Each road wheel of our crawler turns on two bearings that slide on a fixed sleeve, 19.99 mm in diameter, with a 26 mm collar between them. The sleeve is clamped between two rocker plates, inner faces 123 mm apart. From the wheel's middle, the bearings' outer faces lie at 34 mm on each side and the plates at 61.5. Something must fill that gap on each side and keep the bearing in place without ever being clamped against it. The inner ring is 28.6 mm outside; beyond that is the seal, which you mustn't touch. The same piece is also the rocker's bump stop: at the end of its swing a 5 mm thick frame edge lands on it with up to 1.2 kN. It works under water and grit. 480 a year.

The gap is 27.5 mm, so the piece is a plain ring 27.4 mm long. The missing 0.1 mm keeps the rocker plates from clamping the bearing.

Its bore is 20.25 mm, which slides over the plated sleeve and lets the sleeve back it up when the frame lands on it. The outside is 26 mm: enough to hold the inner ring, but 1.3 mm a side short of the seal. The wall left between them is 2.9 mm. It passes the 1.2 kN straight through to the sleeve, so S235 will do.

At 480 a year it should come off the lathe nearly finished. It is drilled, chamfered and parted off from bar, then chamfered 0.5 mm at the other end. Both ends are alike, so it can't be fitted the wrong way round. It is zinc plated.

The part in build123d (millimetres):

```python
"""Road spacer: z runs outward along the sleeve from the bearing's outer face, 34 mm from the wheel's middle."""

from build123d import *

BEARING = {6204: (20, 28.6, 47, 14), 22206: (30, 38, 62, 25), 6005: (25, 32, 47, 12)}  # bore, inner ring, outside, width
LEAD_IN = 0.5
BEARING_GAP = 40
AXLE_COLLAR = 26
BEARING_SPAN, END_FLOAT = BEARING_GAP + 2 * BEARING[6204][3], 0.1  # each inner ring floats between the collar and a spacer
FRAME_W = 118
SIDE_PLAY = 0.5
BUSH_FLANGE = 2
ROCKER_IN = FRAME_W + 2 * (BUSH_FLANGE + SIDE_PLAY)
SPACER_BORE = 20.25


def outline(points, plane=Plane.XY):
    """A closed outline; a third number rounds that corner."""
    area = sum(a[0] * b[1] - b[0] * a[1] for a, b in zip(points, points[1:] + points[:1]))
    with BuildSketch() as sketch:
        Polygon(*[p[:2] for p in points[:: 1 if area > 0 else -1]], align=None)
        for p in points:
            if len(p) > 2 and p[2]:
                fillet(sketch.vertices().sort_by_distance((p[0], p[1], 0))[0], p[2])
    return plane * sketch.sketch


def turned(points):
    """A piece of revolution about z, from (radius, z) points."""
    with BuildPart() as part:
        revolve(outline(points, Plane.XZ), Axis.Z)
    return part.part


def ring(bore, d, length, z=0, lead=0):
    a, b = bore / 2, d / 2
    if lead:
        return turned([(a + lead, z), (b - lead, z), (b, z + lead), (b, z + length - lead), (b - lead, z + length), (a + lead, z + length), (a, z + length - lead), (a, z + lead)])
    return turned([(a, z), (b, z), (b, z + length), (a, z + length)])


length = ROCKER_IN

result = ring(SPACER_BORE, AXLE_COLLAR, (length - BEARING_SPAN) / 2 - END_FLOAT, 0, LEAD_IN)
```
